- Link from shoulder to elbow of a 20 kg robot arm; the axes are parallel, 760 mm apart.
- Datum: the shoulder reducer's output face, 160 mm across, 12 M10 on a 124 mm circle, 8 mm pin at radius 62.
- Elbow output: 40 mm further inboard, 108 mm across, 10 M8 on 84, 6 mm pin at radius 42.
- Both outputs stand 6 mm proud of fixed cases, 220 and 159 mm across.
- Steel rings, 4 mm thick, 145 and 100 mm across, lie between the output screws' heads and the casting.
- Both reducers are greased from this side.
- Cables of 12, 12, 8 and 6 mm enter on the shoulder axis from outside and leave near the elbow.
- A 4 mm earth wire enters with them and ends on an M4 lug in the shoulder hub.
- Caps close both hubs from outside, with six M4 each on 170 and 118 mm circles.
- Stop blocks, two M10 and a 10 mm pin each: radius 132 behind the shoulder (26.5 kN), radius 100 at the elbow, 28 degrees to the rear of the line to the shoulder (13 kN).
- Peaks: 3,500 N m in the swing plane; sideways 2,240 N m at the shoulder, 1,150 at the elbow.
- Under 25 kg. 400 a year.

A hollow link carries bending both ways and hides the cables. At this volume that means a sand casting round a core, in A356 heat-treated to T6.

The middle is about 150 x 70 mm with 10 mm walls. Toward the elbow the arm thins to a solid neck of about 140 x 32 mm. There, 75 mm from the elbow, the sideways moment has grown to about 1,260 N m. On a full rectangle that gives 1,260,000 / (140 x 32² / 6) = 53 MPa; the rounded corners add a little.

Each hub takes its output in a 4 mm recess, which leaves 2 mm to the fixed case. The floors are 16 and 14 mm thick, with galleries of 9 and 7 mm drilled in them for grease. The pins' seats are stepped, so a pin can't wander through.

The shoulder hub opens outward by 156 mm for screws and cables, and a 36 mm port in the rear edge lets the cables out. Both stop seats lie in the hubs' face planes and are machined from the same side.

The model, in build123d:

```python
"""Lower arm. x runs from the shoulder's axis to the elbow's, y to the rear, z outward along the shoulder's axis. The datum, the shoulder output's face, lies at z = 159."""

import math
from bisect import bisect
from collections import namedtuple
from functools import cache
from itertools import accumulate
from build123d import *

ARM_L = 760  # J2 to J3
J2_FORWARD, J2_BACK, J3_UP, J3_DOWN = 150, 90, 150, 80
STOCK = 3  # on the machined faces of castings
PITCH = {3: 0.5, 4: 0.7, 5: 0.8, 6: 1, 8: 1.25, 10: 1.5, 12: 1.75, 16: 2}
CLEAR = {3: 3.4, 4: 4.5, 5: 5.5, 6: 6.6, 8: 9, 10: 11, 16: 18}
GAUGE_HOLE = (5, 5)  # each axis has one on either link; a gauge with two pins enters both at the axis's zero
DOWEL_VENT = 4  # lets the air out under a hub's dowel, and takes a drift
BOND_DEPTH = 10  # of the M4 holes for earth lugs
UP = (Align.CENTER, Align.CENTER, Align.MIN)
ORIGIN, FLIP = Location(), Rot(180, 0, 0)


def facing(point, normal, x_dir=None):
    """A place on a face, with z along the outward normal."""
    return Plane(point, x_dir or ((0, 1, 0) if normal[0] else (1, 0, 0)), normal).location


def spots(place, *points):
    return [place * Pos(*point) for point in points]


def polar(radius, angle):
    return radius * math.cos(math.radians(angle)), radius * math.sin(math.radians(angle))


def circle(place, pcd, count, start=0):
    return spots(place, *(polar(pcd / 2, start + 360 * k / count) for k in range(count)))


def lifted(places, z):
    return [place * Pos(0, 0, z) for place in places]


Cut = namedtuple("Cut", "kind places d depth core lead point", defaults=(0, 0, False))
REAM_STOCK, DRILL_POINT = 0.3, 0.3  # on the diameter; its length as a share of the drill


def faced(place, d, core=0, stock=STOCK):
    """Takes the stock off a round or oblong face."""
    return Cut("face" if isinstance(d, tuple) else "seat", [place * Pos(0, 0, stock + 0.5)], d, stock + 0.5, core)


def spot_pad(place, w, h, stock=STOCK):
    return faced(place, (w, h, 10), stock=stock)._replace(kind="pocket")


def gauge_hole(axis, angle, radius, z):
    """A mastering hole that points at the z of a place."""
    return Cut("ream", [axis * Rot(0, 0, angle) * facing((radius, 0, z), (1, 0, 0))], *GAUGE_HOLE, point=True)


Reducer = namedtuple("Reducer", "od pcd n m pilot pilot_l flange tall out_d out_pcd out_n out_m in_d bore dowel")
J1_UNIT = Reducer(220, 200, 16, 8, 178, 14, 26, 66, 160, 124, 12, 10, 76, 54, 8)
J2_UNIT = Reducer(220, 200, 16, 8, 178, 44, 26, 28, 160, 124, 12, 10, 36, 0, 8)
J3_UNIT = Reducer(159, 144, 12, 6, 124, 30, 25, 25, 108, 84, 10, 8, 30, 0, 6)
OPEN_UNITS = (J1_UNIT, J2_UNIT, J3_UNIT)  # these run in their housing's grease, between O-rings
OUT_RECESS = 4


def out_holes(face, unit):
    return circle(face, unit.out_pcd, unit.out_n, 180 / unit.out_n)


def out_dowel(face, unit):
    return spots(face, (unit.out_pcd / 2, 0))


def dowel_depth(unit):
    """How far the output's dowel goes into each side."""
    return 10 if unit in OPEN_UNITS else 5


def dowel_hole(face, unit):
    return Cut("ream", out_dowel(face, unit), unit.dowel, dowel_depth(unit) + 0.5)


def hub_cuts(floor, unit, wall):
    """Bolt holes and the dowel's stepped seat in a link that sits on a reducer's output."""
    return [Cut("drill", out_holes(floor, unit), CLEAR[unit.out_m], wall), dowel_hole(floor, unit)._replace(point=True),
            Cut("drill", out_dowel(floor, unit), DOWEL_VENT, wall)]


GREASE_THREAD = (10, 1)


def grease_inlet(seat, angle, rim, wall, d, to):
    """A plugged gallery, d across, runs in the wall under a reducer's output from the link's rim to the radius to, and comes up there in a pocket."""
    port = seat * Rot(0, 0, angle) * facing((rim, 0, -wall / 2), (1, 0, 0))
    return [Cut("tap", [port], GREASE_THREAD, 11), Cut("drill", [port], d, rim - to - 3), Cut("seat", [seat * Pos(*polar(to, angle))], 12, (wall + d + 1) / 2)]


ARM_MID, ARM_WALL = 172, 10  # height of the parting up to x = 480, from where it falls toward the elbow; wall
ARM_ROWS = [(x, y0, y1, z0, z1, (3.5, 5), mid) for x, y0, y1, z0, z1, mid in [
    (15, -96, 102, 159, 228, ARM_MID), (60, -80, 114, 159, 228, ARM_MID), (125, -55, 122, 158, 226, ARM_MID), (200, -37, 128, 153, 221, ARM_MID),
    (360, -21, 132, 140, 209, ARM_MID), (480, -27, 124, 130, 200, ARM_MID), (600, -45, 103, 122, 180, 152), (640, -52, 93, 120, 167, 143),
    (685, -59, 81, 119, 151, 135), (748, -66, 64, 119, 146, 133)]]
Hub = namedtuple("Hub", "x r face floor mid top mouth spot unit")
SHOULDER_HUB = Hub(0, 112, 155, 175, ARM_MID, 234, 78, 146, J2_UNIT)
ELBOW_HUB = Hub(ARM_L, 80, 115, 133, 133, 152, 52, 101, J3_UNIT)
ARM_EARTH = Pos(-24, 0, SHOULDER_HUB.floor)
ARM_SEAM = [(x, y1 - 6, y1 + 3, ARM_MID - 4, ARM_MID + 4, 2) for x, _, y1, *_ in ARM_ROWS[2:6]]  # a bead on the parting, along the rear edge
ARM_PORT, ARM_PORT_D = facing((632, 112, 147), (*polar(1, 40), 0), (0, 0, 1)), 36  # the harness leaves by the arm's rear edge
Stop = namedtuple("Stop", "hub r half at swing lug_t lug_top")
ELBOW_STOP_AT = 152
SHOULDER_STOP = Stop(SHOULDER_HUB, 132, 19, 180, (270 - J2_FORWARD, 270 + J2_BACK), 30, 151)
ELBOW_STOP = Stop(ELBOW_HUB, 100, 25, ELBOW_STOP_AT, (ELBOW_STOP_AT + 90 - J3_UP, ELBOW_STOP_AT + 90 + J3_DOWN), 20, 111)
STOPS = (SHOULDER_STOP, ELBOW_STOP)
BUFFER_BLOCK = (32, 36)
BUFFER_BOLTS, BUFFER_DOWEL = 20, (10, 30)  # the bolts lie so far to each side of the dowel


def hub_face(hub):
    return facing((hub.x, 0, hub.face), (0, 0, -1))


def stop_seat(stop):
    return hub_face(stop.hub) * Rot(0, 0, -stop.at)


def stop_bolts(face, stop):
    return spots(face, *(polar(stop.r, way * math.degrees(BUFFER_BOLTS / stop.r)) for way in (1, -1)))


def cap_holes(hub):
    return circle(Pos(hub.x, 0, hub.top), 2 * hub.mouth + 14, 6, 30)


ARM_INLETS = [grease_inlet(hub_face(hub) * Pos(0, 0, -OUT_RECESS), angle, hub.r, hub.floor - hub.face - OUT_RECESS, d, to)
              for hub, angle, d, to in ((SHOULDER_HUB, 90, 9, 19), (ELBOW_HUB, 72, 7, 12))]
ARM_CUTS = {
    "inner": [*(cut for hub in (SHOULDER_HUB, ELBOW_HUB) for cut in (
        faced(hub_face(hub), 2 * hub.r + 1), Cut("seat", [hub_face(hub)], hub.unit.out_d, OUT_RECESS, 0, 0.8),
        *hub_cuts(hub_face(hub) * Pos(0, 0, -OUT_RECESS), hub.unit, hub.floor - hub.face - OUT_RECESS))),
        *(cut for stop in STOPS for cut in (
            spot_pad(stop_seat(stop) * Pos(stop.r - 3, 0), 56, 124), Cut("tap", stop_bolts(stop_seat(stop), stop), 10, 22),
            Cut("ream", [stop_seat(stop) * Pos(stop.r, 0)], BUFFER_DOWEL[0], BUFFER_DOWEL[1] / 2, point=True)))],
    "outer": [cut for hub, kind in ((SHOULDER_HUB, "tap through"), (ELBOW_HUB, "tap")) for cut in (
        faced(Pos(hub.x, 0, hub.top), 2 * hub.r + 6, 2 * hub.mouth - 4), faced(Pos(hub.x, 0, hub.floor), hub.spot, 0, 2), Cut(kind, cap_holes(hub), 4, 12))],
}
ARM_GATE = -148  # a flat where the casting's gate was
ARM_CUTS["outer"] += [Cut("pocket", [Pos(ARM_GATE - 11, 0, ARM_MID + 16)], (22, 70, 10), 37), Cut("tap", [ARM_EARTH], 4, BOND_DEPTH),
                      gauge_hole(ORIGIN, 255, SHOULDER_HUB.r, SHOULDER_HUB.face + 11), gauge_hole(Pos(ARM_L, 0), 30, ELBOW_HUB.r, ELBOW_HUB.face + 9)]


def rounded_corners(points):
    """A closed outline as (start, middle, end) of each edge; middle is None on a straight. A third number at a corner is its chamfer, or its radius if negative."""
    turns = []
    for before, point, after in zip(points[-1:] + points, points, points[1:] + points[:1]):
        at, size = Vector(*point[:2]), point[2] if len(point) > 2 else 0
        a, b = (Vector(*before[:2]) - at).normalized(), (Vector(*after[:2]) - at).normalized()
        half = math.radians(a.get_angle(b)) / 2
        back = size if size >= 0 else -size / math.tan(half)
        turns.append((at + a * back, at + (a + b).normalized() * (size - size / math.sin(half)) if size < 0 else None, at + b * back))
    edges = [edge for turn, following in zip(turns, turns[1:] + turns[:1]) for edge in (turn, (turn[2], None, following[0]))]
    return [edge for edge in edges if (edge[0] - edge[2]).length > 1e-6]


def outline(points):
    face = Face(Wire([Edge.make_three_point_arc(a, m, b) if m else Edge.make_line(a, b) for a, m, b in rounded_corners(points)]))
    return face if face.normal_at().Z > 0 else -face


def oblong(w, h, r=0):
    return outline([(i * w / 2, j * h / 2, -r) for i, j in ((1, 1), (-1, 1), (-1, -1), (1, -1))])


def sector(r0, r1, a0, a1):
    arcs = [Edge.make_three_point_arc(*(polar(r, a) for a in (a0, (a0 + a1) / 2, a1))) for r in (r0, r1)]
    return Face(Wire([*arcs, *(Edge.make_line(polar(r0, a), polar(r1, a)) for a in (a0, a1))]))


def turned(profile, place=ORIGIN, mode=Mode.ADD):
    """Revolves a profile of (radius, z) about the z of a place."""
    return revolve(outline(profile).moved(place * Rot(90, 0, 0)), Axis(place), mode=mode)


def pad(face, place, height, mode=Mode.ADD, taper=0):
    """Extrudes a sketch along the z of a place."""
    return extrude(face.moved(place), height, dir=Axis(place).direction, taper=taper, mode=mode)


def rod(places, d, z0, z1, mode=Mode.ADD):
    with Locations(*lifted(places, z0)):
        Cylinder(d / 2, z1 - z0, align=UP, mode=mode)


def blend(builder, radius, longer=0):
    """Rounds the inside corners that the last feature left."""
    fillet([edge for edge in builder.edges(Select.NEW) if edge.length > longer], radius)


def thread_of(cut):
    return cut.d if isinstance(cut.d, tuple) else (cut.d, PITCH[cut.d])


def machine(*lists):
    """Cuts machined features into the part that is being built."""
    for cut in (cut for cuts in lists for cut in cuts):
        if cut.kind in ("face", "pocket"):
            for place in cut.places:
                pad(oblong(*cut.d), place, -cut.depth, Mode.SUBTRACT)
        elif cut.kind.startswith("tap"):
            d, pitch = thread_of(cut)
            rod(cut.places, d, -cut.depth - (cut.kind != "tap"), 1, Mode.SUBTRACT)
            if cut.kind == "tap":
                rod(cut.places, d - pitch, -cut.depth - 2 * pitch, 0, Mode.SUBTRACT)
        else:
            rod(cut.places, cut.d, -cut.depth, 0, Mode.SUBTRACT)
        if cut.point:
            drill = cut.d - REAM_STOCK
            with Locations(*(place * FLIP for place in lifted(cut.places, -cut.depth))):
                Cone(drill / 2, 0, DRILL_POINT * drill, align=UP, mode=Mode.SUBTRACT)
        if cut.lead:
            with Locations(*lifted(cut.places, -cut.lead)):
                Cone(cut.d / 2, cut.d / 2 + cut.lead, cut.lead, align=UP, mode=Mode.SUBTRACT)


def section(x, y0, y1, z0, z1, n, mid, slope, side):
    """The outline across X at x: y0 to y1 wide at height mid, z0 to z1 high. n: 2 an ellipse, 3 full, 6 nearly square; (above, below) if they differ. Both halves lean in from mid by slope, the draft."""
    y, half, edges = (y0 + y1) / 2, (y1 - y0) / 2, []
    for high, power in zip((z1 - mid, z0 - mid), n if isinstance(n, tuple) else (n, n)):
        if abs(high) < 1e-6:
            edges.append(Edge.make_line((x, y1, mid), (x, y0, mid)))
            continue
        lean = min(slope * abs(high), 0.6 * half)
        turns = [k * math.pi / 400 for k in range(401)]
        rise = [abs(math.sin(t)) ** (2 / power) if 0 < k < 400 else 0 for k, t in enumerate(turns)]
        fine = [Vector(x, y + (half - lean * r) * math.copysign(abs(math.cos(t)) ** (2 / power), math.cos(t)), mid + high * r) for t, r in zip(turns, rise)]
        run = [0, *accumulate((b - a).length for a, b in zip(fine, fine[1:]))]
        spots = [(bisect(run, s := run[-1] * k / 12) - 1, s) for k in range(1, 12)]
        points = [fine[0], *(fine[i] + (fine[i + 1] - fine[i]) * ((s - run[i]) / (run[i + 1] - run[i])) for i, s in spots), fine[-1]]
        ways = [Vector(0, -lean, way * high).normalized() * (run[-1] / 12) for way in (1, -1)]
        edges.append(Edge.make_spline(points, ways, parameters=list(range(13)), scale=False))
    return Wire([edges[side < 0], Edge.make_line((x, y0, mid), (x, y1, mid))] if side else edges)


def rounded(s, depth, how):
    """Rows that close the end s over depth: a "dome", a barrel about "y" or "z" (which narrows at its tip, for draft), or "flat" with an edge of that radius."""
    x, y0, y1, z0, z1, n, mid = s
    y, out = (y0 + y1) / 2, []
    for f in (0.12, 0.2, 0.3, 0.4, 0.5, 0.6, 0.7, 0.8, 0.87, 0.93, 0.97, 0.99, 1):
        fy, fz = {"dome": (f, f), "y": (1, f), "z": (f, 1 - (1 - f) ** 4 * 1.3), "flat": (1, 1)}[how]
        edge = abs(depth) * (1 - f) * (how == "flat")
        out.append((x + depth * (1 - math.sqrt(1 - f * f)), y + (y0 - y) * fy + edge, y + (y1 - y) * fy - edge, mid + (z0 - mid) * fz + edge, mid + (z1 - mid) * fz - edge, n, mid))
    return out


def even(rows):
    """Rows at even steps, on curves that pass through the given ones and never overshoot them: a loft through uneven sections bulges."""
    flat = [(*r[:5], *(r[5] if isinstance(r[5], tuple) else (r[5], r[5])), r[6]) for r in rows]
    steps = [math.hypot(b[0] - a[0], max(abs(v - u) for u, v in zip(a[1:5], b[1:5]))) for a, b in zip(flat, flat[1:])]
    rates = [[(v - u) / h for u, v in zip(a, b)] for a, b, h in zip(flat, flat[1:], steps)]
    slopes = [rates[0], *([2 * p * q / (p + q) if p * q > 0 else 0 for p, q in zip(a, b)] for a, b in zip(rates, rates[1:])), rates[-1]]
    out, count = [], min(max(round(sum(steps) / 15), 20), 40)
    for i in range(count):
        s, k = i * sum(steps) / (count - 1), 0
        while k < len(steps) - 1 and s > steps[k]:
            s, k = s - steps[k], k + 1
        t, h = s / steps[k], steps[k]
        r = [(1 + 2 * t) * (1 - t) ** 2 * a + t * (1 - t) ** 2 * h * p + t * t * (3 - 2 * t) * b + t * t * (t - 1) * h * q for a, b, p, q in zip(flat[k], flat[k + 1], slopes[k], slopes[k + 1])]
        out.append((*r[:5], (r[5], r[6]), r[7]))
    return out


def laid(rows, wall, start, end, past):
    rows = [(*r[:5], r[5] if len(r) > 5 else 2.5, r[6] if len(r) > 6 else (r[3] + r[4]) / 2) for r in rows]
    if wall:
        slope = lambda k, i: (rows[min(k + 1, len(rows) - 1)][i] - rows[max(k - 1, 0)][i]) / (rows[min(k + 1, len(rows) - 1)][0] - rows[max(k - 1, 0)][0])
        rows = [(r[0], *(r[i] + wall * math.hypot(1, slope(k, i)) * (1 if i % 2 else -1) for i in range(1, 5)), *r[5:]) for k, r in enumerate(rows)]
    for way, how in ((1, start), (-1, end)):
        first, rest = (rows[0], rows[1:]) if way > 0 else (rows[-1], rows[-2::-1])
        first = (first[0] + way * (wall if how else -past * bool(wall)), *first[1:])
        rows = ((rounded(first, way * max(how[0] - wall, 1), how[1]) if how else [first]) + rest)[::way]
    return even(rows)


def body(rows, wall=0.0, start=None, end=None, side=0, past=1.0, draft=1.5, at=Plane.XY):
    """A smooth solid along X through rows (x, y0, y1, z0, z1, n, mid); n and mid may be left off; mid = z0 (a flat bottom) is for solid bodies with square or dome ends only.
    start, end: (depth, "dome", "y", "z" or "flat") closes that end inside the first or last x, round or with an edge radius, and the next row lies further in than depth; None cuts it square and leaves it open.
    With wall: the room inside, which runs past an open end. side: 1 or -1 gives only what lies above or below mid; a room then reaches 1 past it, so that a half shell is the one less the other. at: where X, Y and Z lie."""
    rows = [(*r[:6], r[6] - side * bool(wall)) for r in laid(rows, wall, start, end, past)]
    near = [(rows[max(k - 1, 0)], rows[min(k + 1, len(rows) - 1)]) for k in range(len(rows))]
    steep = [min(math.hypot(1, max(abs(b[1] - a[1]), abs(b[2] - a[2])) / (b[0] - a[0])), 4) for a, b in near]
    return Solid.make_loft([at * section(*r, math.tan(math.radians(draft)) * s, side) for r, s in zip(rows, steep)])


def casting(outside, inside, cuts, *more):
    with BuildPart() as piece:
        add(outside)
        add(inside, mode=Mode.SUBTRACT)
        machine(*cuts.values(), *more)
    return piece.part


@cache
def arm_outside():
    with BuildPart() as arm:
        add(body(ARM_ROWS))
        for hub in (SHOULDER_HUB, ELBOW_HUB):
            low, high = hub.face - STOCK, hub.top + STOCK
            turned([(0, low), (hub.r - 0.025 * (hub.mid - low), low), (hub.r, hub.mid), (hub.r - 0.025 * (high - hub.mid), high, -9), (0, high)], Pos(hub.x, 0, 0))
            if hub is SHOULDER_HUB:
                blend(arm, 6)
        add(body(ARM_SEAM, start=(12, "dome"), end=(12, "dome")))
        for stop in STOPS:  # the buffer block's seat, with draft to both sides
            hub, out, half = stop.hub, stop.r + BUFFER_BLOCK[0] / 2 + 2, stop.half + 1
            loft([sector(hub.r - 8, out - back, stop.at - half + back / 2, stop.at + half - back / 2).moved(Pos(hub.x, 0, z))
                  for z, back in ((hub.face - STOCK, 0.6), (hub.mid, 0), (hub.mid + 12, 0.6))], ruled=True)
        rod([ARM_PORT], ARM_PORT_D + 12, -55, 0)
        rod([Pos(ARM_L, 0, 0)], 2 * ELBOW_HUB.mouth, ELBOW_HUB.floor + 2, ARM_MID, Mode.SUBTRACT)
    return arm.part


@cache
def arm_inside():
    with BuildPart() as room:
        add(body(ARM_ROWS[1:-2], ARM_WALL))
        hub = SHOULDER_HUB
        rod([ORIGIN], hub.unit.out_d + 6, hub.face, hub.floor + 3, Mode.SUBTRACT)
        floor, lip, r = hub.floor + 2, hub.top - 11, hub.r - 11
        turned([(0, floor), (r, floor, -8), (r, lip, -8), (hub.mouth, lip), (hub.mouth, hub.top + 30), (0, hub.top + 30)])
        rod([ARM_PORT], ARM_PORT_D, -75, 30)
    return room.part


result = casting(arm_outside(), arm_inside(), ARM_CUTS, *ARM_INLETS)
```
